This floor under a sliding food tray keeps crumbs and wash water off the drives and mains parts below, in 800 rice machines a year. With x from the centre line, y from the front and z from the table, it joins walls at x ±126 (M3 screws at y 70, 215 and 360, M4 at 519, all z 136), a front plate's M3 thread at (0, 12) and two posts with M4 threads at (35, 37.5) and (35, 179.5), topped at z 124. Through it pass two 32 mm glands at (0, 63.5) and (0, 153.5), which clamp from z 124 to 126, a 28 mm crumb tube at (−9, 108.5), 42 mm pinions at y 262, z 111, x ±111.5 to ±120.5, and an 8 mm sensor in the right wall at y 151.5, z 138; the tray runs at z 129, its rails start at z 144, and a rear hatch rests at z 136 on 8 × 2 magnets at (±60, 542).

The glands' clamping length fixes 2 mm sheet with its top at z 126. I use 304, laser-cut and bent, for salt and vinegar.

Both long edges turn up to z 142. That makes a trough which guides water, takes the wall screws and stays 2 mm under the rails. It is 251 mm wide between walls 252 mm apart, so a shim at each screw can take up the bending error.

At y 528 the floor steps up 10 mm. Water has to climb that before it reaches the rear, and the step's top is also the hatch's shelf, with two 8.1 mm seats for the magnets. The upturned sides stop at y 524, so no bend has to cross the step; the open corners are sealed at assembly. So are the 0.5 mm gaps between the upturned sides and the walls, with a bead of silicone along the top edge, or water running down a wall would pass behind the sides to the mains parts.

The gland and tube holes are only 0.2 and 0.4 mm over size, and glands and tube are bedded in silicone, or water on the floor would seep past them to the drives. Windows 36 mm long let the pinions through. They cut the floor and the upturned sides and have no rim, so the trough holds no standing water: what reaches them runs down over the tray's pinions and shaft. I accept that, since slots in the machine's base under the pinions let it out. A notch in the right edge clears the sensor.

The model, in CadQuery:

```python
"""Deck."""

import cadquery as cq

DEPTH = 555
BAY, PLATE = 126, 3           # half width of the food bay; frame plates
DECK_Z = 126
SHEET = 2
SHIM_T = 0.5                  # deck, roof and bulkhead are bent this much short of each wall; a shim at each screw sets the bay's width
FLANGE_X = BAY - SHIM_T
DAM_Y, DAM_Z = 528, DECK_Z + 10                                    # the deck steps up before the mains parts

FACE = 9
HUB = 7
SPACER = 4
END_FLOAT = 0.5                                 # at each end of the cross shaft and the tray's shaft

TRAY_Y = (3, 300)
TRAY_TRAVEL = 215
TRAY_MID, TRAY_STOP = sum(TRAY_Y) / 2, (TRAY_Y[1] + TRAY_TRAVEL + 4, 136)
TRAY_FLAG = (TRAY_MID, 138)
TRAY_SHAFT_Y = 262
PINION_X = BAY - 1 - SPACER - END_FLOAT - FACE - HUB
SLAT_Z = 163
SLAT_Y = (41, 67, 95, 122, 170)                 # front edge, three hinges, rear edge
WRAP_Y = (SLAT_Y[2] + SLAT_Y[3]) / 2
WRAP_THROW, PAD_Z, CAM_R = 31, DECK_Z + 1.5, 5
CAM = (SLAT_Y[2] - (PAD_Z + 2 * WRAP_THROW + CAM_R - SLAT_Z), 139)
LIFT_X = 17
LIFT_REACH = 71
LIFTERS = {"front": (0, CAM[0]), "rear": (0, 2 * WRAP_Y - CAM[0])}
SLIDER_H = 10
LIFT_RAIL_X = LIFT_X + PLATE + SLIDER_H
ROD_FLAT = 5
LIFT_RODS = [(LIFT_RAIL_X + ROD_FLAT, WRAP_Y + s * LIFT_REACH) for s in (-1, 1)]
GLAND_D = 32
CRUMB_CHUTE = (-9, WRAP_Y)
CHUTE_D = 28
DECK_SCREWS = [(y, 136) for y in (70, 215, 360)]
NOSE_SCREW = (0, 12)
HATCH_MAGNETS, MAGNET_SEAT = [(-60, 542), (60, 542)], 8.1

DECK_TOP, DECK_Y, PINION_WAY = DECK_Z + 16, (4, DAM_Y - 4), 18
DECK_END = DECK_Y[1]


def make_deck():
    bottom, half = DECK_Z - SHEET, FLANGE_X - 2 * SHEET
    inner, bend_z = FLANGE_X - SHEET, DECK_Z + SHEET

    # floor with a flange up each side
    trough = (
        cq.Workplane("XZ", origin=(0, DECK_Y[0], 0))
        .moveTo(-FLANGE_X, DECK_TOP)
        .lineTo(-FLANGE_X, bend_z)
        .tangentArcPoint((-half, bottom), relative=False)
        .lineTo(half, bottom)
        .tangentArcPoint((FLANGE_X, bend_z), relative=False)
        .lineTo(FLANGE_X, DECK_TOP)
        .lineTo(inner, DECK_TOP)
        .lineTo(inner, bend_z)
        .tangentArcPoint((half, DECK_Z), relative=False)
        .lineTo(-half, DECK_Z)
        .tangentArcPoint((-inner, bend_z), relative=False)
        .lineTo(-inner, DECK_TOP)
        .close()
        .extrude(-(DECK_Y[1] - DECK_Y[0]))
    )

    # step up at the rear
    dam_back = DAM_Y + SHEET
    low_y, high_y = DAM_Y - SHEET, dam_back + SHEET
    high_z = DAM_Z - 2 * SHEET
    step = (
        cq.Workplane("YZ", origin=(-half, 0, 0))
        .moveTo(DECK_END - 9, bottom)
        .lineTo(low_y, bottom)
        .tangentArcPoint((dam_back, bend_z), relative=False)
        .lineTo(dam_back, high_z)
        .tangentArcPoint((high_y, DAM_Z - SHEET), relative=False)
        .lineTo(DEPTH - 4, DAM_Z - SHEET)
        .lineTo(DEPTH - 4, DAM_Z)
        .lineTo(high_y, DAM_Z)
        .tangentArcPoint((DAM_Y, high_z), relative=False)
        .lineTo(DAM_Y, bend_z)
        .tangentArcPoint((low_y, DECK_Z), relative=False)
        .lineTo(DECK_END - 9, DECK_Z)
        .close()
        .extrude(2 * half)
    )
    deck = trough.union(step)

    # pinion openings, through floor and flanges
    x0, x1 = PINION_X + HUB - 1.5, BAY + 9
    pinions = (
        cq.Workplane("XY", origin=(0, 0, DECK_Z - 9))
        .pushPoints([(s * (x0 + x1) / 2, TRAY_SHAFT_Y) for s in (1, -1)])
        .rect(x1 - x0, 2 * PINION_WAY)
        .extrude(29)
        .edges("|Z")
        .fillet(2)
    )
    deck = deck.cut(pinions)

    # holes in the floor and the step
    above = cq.Workplane("XY", origin=(0, 0, DECK_TOP))
    deck = (
        deck.copyWorkplane(above).pushPoints(list(LIFTERS.values())).hole(GLAND_D + 0.2)
        .copyWorkplane(above).pushPoints([CRUMB_CHUTE]).hole(CHUTE_D + 0.4)
        .copyWorkplane(above).pushPoints([NOSE_SCREW]).hole(3.4)
        .copyWorkplane(above).pushPoints(LIFT_RODS).hole(4.5)
        .copyWorkplane(above).pushPoints(HATCH_MAGNETS).hole(MAGNET_SEAT)
    )

    # holes across both flanges
    side = cq.Workplane("YZ", origin=(BAY, 0, 0))
    deck = (
        deck.copyWorkplane(side).pushPoints(DECK_SCREWS).hole(3.4)
        .copyWorkplane(side).pushPoints([TRAY_STOP]).hole(4.5)
    )

    # notch for the tray's flag, in one flange
    z0, z1 = TRAY_FLAG[1] - 4.5, DECK_Z + 20
    flag = (
        cq.Workplane("YZ", origin=(inner, 0, 0))
        .center(TRAY_FLAG[0], (z0 + z1) / 2)
        .rect(14, z1 - z0)
        .extrude(BAY - inner)
        .edges("|X")
        .fillet(2)
    )
    return deck.cut(flag)


result = make_deck()
```
